Near each end of a vehicle's thin ABS hood, a cross member must catch the 1,000 N of someone who steps on it and pass this to the frame's side walls. With y from the centre line and z from the floor, the hood's flat ceiling is at z = 322 and its inner sides at about y = ±257, the walls' top edges are at z = 208 between y = ±239 and ±244, and cables run below up to z = 263. It also carries the hood's electrical socket at y = -80, z = 294, with a body of 50 x 22 mm, a 72 x 26 mm flange and M3 screws 62 mm apart; the hood rests on its own screws and comes off for service, and 120 members are made a year.

ABS sheet bonds to the hood with the same solvent glue and grows with heat as the hood does, so I cut the beam from 10 mm ABS. A router cuts outline, screw holes and socket opening in one go; a laser would melt and char ABS this thick and give off poisonous fumes. The cutter leaves the opening's four corners round, so they are filed square for the socket.

The beam is 496 mm long and 56 mm deep, which ends at z = 266, just above the cables. Legs 26 mm wide run down at both ends to z = 209. The 1 mm gap over the walls lets the hood sit on its own screws until someone treads on it.

1,000 N at mid-span over 482 mm gives 120 N·m and 23 MPa, within what ABS bears for a moment. Alone the beam would sag about 7 mm and press on the cables. How much the bonded hood takes of this must be tested.

The socket's opening is 50.6 x 22.6 mm and lies at mid-depth, where bending stress is least. Corners above the feet are rounded to 12 mm.

CAD program (CadQuery, mm):

```python
"""Hood beam. Spans under the crown from side wall to side wall; x is the vehicle's y, and y its height."""

import cadquery as cq

WALL_END_TOP = 208
HOOD_TOP = 326
HOOD_T = 4
RIB_T = 10
RIB_GAP = 1
BEAM = (496, 56)
BEAM_LEG = 26
CONNECTOR_AT = (-80, 294)
CONNECTOR = (50, 22, 20)
CONNECTOR_PITCH = 62
CLEARANCE = {3: 3.4, 4: 4.5, 5: 5.5, 6: 6.6, 8: 9}


def flipped(points):
    return [(-y, z) for y, z in points[::-1]]


CONNECTOR_SCREWS = [(s * CONNECTOR_PITCH / 2, 0) for s in (-1, 1)]

half, top, foot = BEAM[0] / 2, HOOD_TOP - HOOD_T, WALL_END_TOP + RIB_GAP
side = [(half, top), (half, foot), (half - BEAM_LEG, foot), (half - BEAM_LEG, top - BEAM[1])]
beam = (
    cq.Workplane("XY")
    .polyline(side + flipped(side))
    .close()
    .extrude(RIB_T)
    .edges("|Z")
    .filter(lambda e: e.Center().y > foot + 1)
    .fillet(12)
)
connector = (
    cq.Workplane("XY")
    .center(*CONNECTOR_AT)
    .rect(CONNECTOR[0] + 0.6, CONNECTOR[1] + 0.6)
    .pushPoints(CONNECTOR_SCREWS)
    .circle(CLEARANCE[3] / 2)
    .extrude(RIB_T)
)

result = beam.cut(connector)
```
